- Drives the rod of a double-acting air cylinder, with a 32 mm bore and 85 mm stroke between flat rubber stops 107 mm apart (contact from 20.6 to 31 mm across).
- From its front face: a rod journal of 10.47 mm enters and ends at 8.4 mm; an M8 stud goes on through. A nut bears at 18 mm, 10.3 mm across. Clamp force 4.9 kN.
- Each face receives the foot of a cushion boss, 15.9 mm across and 4 mm deep.
- Three O-rings seal on its inner walls and need a lead-in: one on the journal (8.5 x 1 mm), about 6 mm from the front face, and one on each boss's foot (14 x 1 mm), 3.2 mm deep.
- It carries two lip seals (24 mm inside, 3.25 mm long), one against each direction of pressure.
- It carries a split plastic bearing band, 31.8 x 29 x 5 mm, and a split magnet ring, 28.5 x 21 x 3 mm, both at mid-length.
- Its metal must never touch the bore.
- 12 bar from either side, up to 1 m/s.
- 20,000 a year.

Stops 107 mm apart and 85 mm of stroke fix the length at 22 mm. Every feature is round, so it is turned from 6061-T6 bar. Grooves and journal seat are cut in one chucking, which keeps the seals true to the rod.

The body is 31.3 mm across, 0.35 mm from the bore all round. The band lets it move 0.1 mm sideways, so about 0.2 mm stays clear even with a slight tilt.

The magnet's groove lies in the floor of the band's groove. The band then covers the magnet, and the two share one length. The seal grooves are 24 mm at the root and 3.6 mm wide, each 2.5 mm from its face.

The journal's bore is 10.5 mm and ends on a seat round an 8.2 mm hole. Its contact area is about 30 mm², so 4.9 kN gives 160 MPa. This alloy yields at about 275 MPa; a soft one would creep and loosen the joint.

CAD program (CadQuery, mm):

```python
"""Piston."""

import cadquery as cq

journal_d = 10.5
journal_length = 6
piston_length, piston_d, piston_rim, stud_hole_d = 22, 31.3, 2.5, 8.2
seal_root_d = 24
seal_groove_w = 3.6
band_root_d = 29
band_groove_w = 5.3
magnet_id = 21
magnet_groove_w = 3.2
boss_d = 16
boss_foot = 4
boss_play = 0.1
boss_collar = 1.5
collar_room = boss_collar + boss_play


def groove(d, start, width):
    """A groove in a shaft, down to diameter d."""
    return cq.Workplane("XY", origin=(0, 0, start)).circle(d / 2 + 10).circle(d / 2).extrude(width)


journal_floor = boss_foot - collar_room + journal_length
piston_edge = [(piston_d - 1, 0), (piston_d, 0.5)]
boss_recess = [(boss_d + 0.7, 0), (boss_d, 0.8), (boss_d, boss_foot)]
journal_seat = [(journal_d + 0.6, boss_foot), (journal_d, boss_foot + 0.7), (journal_d, journal_floor)]
piston_grooves = [(seal_root_d, piston_rim, seal_groove_w), (band_root_d, (piston_length - band_groove_w) / 2, band_groove_w),
                  (magnet_id, (piston_length - magnet_groove_w) / 2, magnet_groove_w), (seal_root_d, piston_length - piston_rim - seal_groove_w, seal_groove_w)]


def from_rear(points):
    """The same outline at the piston's other face."""
    return [(d, piston_length - z) for d, z in points]


hole = [*boss_recess, *journal_seat, (stud_hole_d, journal_floor), (stud_hole_d, piston_length - boss_foot), *from_rear(boss_recess)[::-1]]
outline = piston_edge + from_rear(piston_edge)[::-1] + hole[::-1]
piston = (
    cq.Workplane("XZ")
    .polyline([(d / 2, z) for d, z in outline])
    .close()
    .revolve(360, (0, 0, 0), (0, 1, 0))
)
for size in piston_grooves:
    piston = piston.cut(groove(*size))

result = piston
```
